A packer bends flat film over a collar and down round a tube, through which the product drops. Collar and tube are one skin in two mirrored halves, joined on the centre plane. Design the left half.

Sizes from the centre plane (x), the machine's front panel (y, negative to the front) and the neck, where collar and tube meet (z):
- Film 310 mm wide comes from a rod at y 15, z 490. Its edges meet behind the tube as a fin, 14 mm of each edge.
- Fin sealing bars: front faces at y −23, from z −312 to −12.
- Wheels that pull the fin: at z −338, with nuts at x ±20 that reach forward to y −29.
- Sealing jaws: tops at z −465.
- A funnel's spout enters from above. Its front edge is at y −35, z 220. Its back wall slopes down from the rear to y 6, z 159.
- The cabinet behind the front panel ends at z 80. A bracket above it is welded to the collar's back, at z 110 and 160.
- Dry food inside; film rubs outside with up to 43 N of pull.
- 500 a year.

The film sets the neck's girth: 310 − 28 = 282 mm, or 279 mm on the steel with 0.4 mm of clearance. I make the section a rounded triangle, 84 mm wide and flat in front, pointing at the fin. Its back stays at y −26, ahead of the bars, and its flanks fall away, so the wheels' nuts pass beside it.

Above the neck the skin widens to a mouth 170 mm wide at z 243, over which the film turns. The rear is cut out along the funnel's slope to let the spout in. Below, the tube narrows in girth toward its end at z −375, which leaves 90 mm above the jaws.

The material is 304, 1.5 mm thick. A closed tube couldn't leave a press tool, but a half can: its skin has no undercut sideways. It is laser-cut, pressed and trimmed, with its edge 0.075 mm short of the centre plane for the weld.

A square rim at the mouth can scratch or cut the film that is pulled over it, and the hand that threads it. So I give the rim's outer edge a radius of 1 mm. It is ground after trimming, and polished across the seam once the halves are welded. The other free edges are deburred.

The model, in CadQuery:

```python
"""Left former half."""

import cadquery as cq

# z above the floor (the neck is at 900), half_w, front, back, radius
TUBE_END, NECK = (525, 44, -88, -26, 24), (900, 42, -115, -26, 8)
THROAT, CREASE, MOUTH = (990, 57, -107, -1, 26), (1105, 80, -95, 59, 54), (1143, 85, -88, 76, 60)
FORMER_SECTIONS = (TUBE_END, NECK, THROAT, CREASE, MOUTH)
NOTCH = [(-2, 150), (8, 150), (81, 218), (81, 244), (8, 244)]  # for the funnel's spout: y, and z above the neck
FORMER_T = 1.5
FORMER_SEAM = 0.15
RIM_RADIUS = 1  # on the mouth's outer edge, over which the film turns; polished


def former_section(row, grow=0):
    z, half_w, front, back, radius = row
    x, y = half_w - radius, front + radius
    return (
        cq.Workplane("XY", origin=(0, 0, z - NECK[0]))
        .polyline([(-x, y), (x, y), (0, back - radius)])
        .close()
        .offset2D(radius + grow)
        .val()
    )


def former_loft(grow):
    sections = [former_section(row, grow) for row in FORMER_SECTIONS]
    return cq.Workplane(obj=cq.Solid.makeLoft(sections, True))


def former_wall(inside, outside):
    """Tube and collar between two offsets from the former's skin, open at the back for the funnel's spout."""
    notch = cq.Workplane("YZ").polyline(NOTCH).close().extrude(100, both=True)
    skin = former_loft(outside).faces(">Z").edges().fillet(RIM_RADIUS)
    return skin.cut(notch).cut(former_loft(inside))  # the notch first: at the back the radius is wider than the wall


def make_left_former_half():
    right_side = cq.Workplane("YZ", origin=(-FORMER_SEAM / 2, 0, 0)).rect(1000, 1000).extrude(100)
    return former_wall(-FORMER_T, 0).cut(right_side)


result = make_left_former_half()
```
